A toy bug has two foam eyeballs on a fuzzy chenille stem. This part holds that stem at the nose, on top of a flat plywood spine 20 mm wide.

Take the spine's front end and top face as datum. The stem passes straight across the body, 1 mm behind the front end and 5 mm above the top face. Squeezed, it is 2.2 mm thick. Its two halves then come up the sides and are twisted together above.

A loop of motor leads starts 20.5 mm behind the front end, so stop short of it. The legs swing 27 mm either side of the centreline.

Stem and eyes weigh about 2 g; the real load is a child's tug while twisting. The child fits the part with a school's wood glue or screwdriver, indoors. Yearly need: 50,000.

Little force acts here, so a piece of pine strip does the job: sawn to length, with one drilled hole. It is 18 mm wide, 10 thick and 24 long, with the grain along the spine and the long edges rounded by 0.5 mm.

The hole is 2.3 mm, 0.1 over the squeezed stem, so a child can thread it. It sits at mid-thickness and 5 mm from the front end, which leaves 3.85 mm of wood above it and in front of it.

That puts the block's front 4 mm ahead of the spine and its back 20 mm behind the spine's front end, just short of the leads. The face on the spine is about 17 × 20 = 340 mm² of side grain, which takes wood glue well. No screw is needed, so there are no further holes.

The model, in FreeCAD:

```python
"""Head block. The origin is the middle of the stem's hole, which runs along x; z follows the grain, from the front end toward the back."""

import FreeCAD as App
import Part
from FreeCAD import Vector

SHAFT_BORE_D = 1.8
WIRE_D = SHAFT_BORE_D
BLOCK_T, BLOCK_EDGE_R = 10, 0.5
HEAD_W = 18
HEAD_L = 24
CROSS_HOLE_D, CROSS_HOLE_END = WIRE_D + 0.5, 5  # way for the stem, and its distance from the front end
width = HEAD_W
length = HEAD_L

strip = Part.makeBox(width, BLOCK_T, length, Vector(-width / 2, -BLOCK_T / 2, -CROSS_HOLE_END))
strip = strip.makeFillet(BLOCK_EDGE_R, [e for e in strip.Edges if e.BoundBox.ZLength > length / 2])
strip = strip.cut(Part.makeCylinder(CROSS_HOLE_D / 2, 2 * width, Vector(-width, 0, 0), Vector(1, 0, 0)))

result = strip
Part.show(result)
```
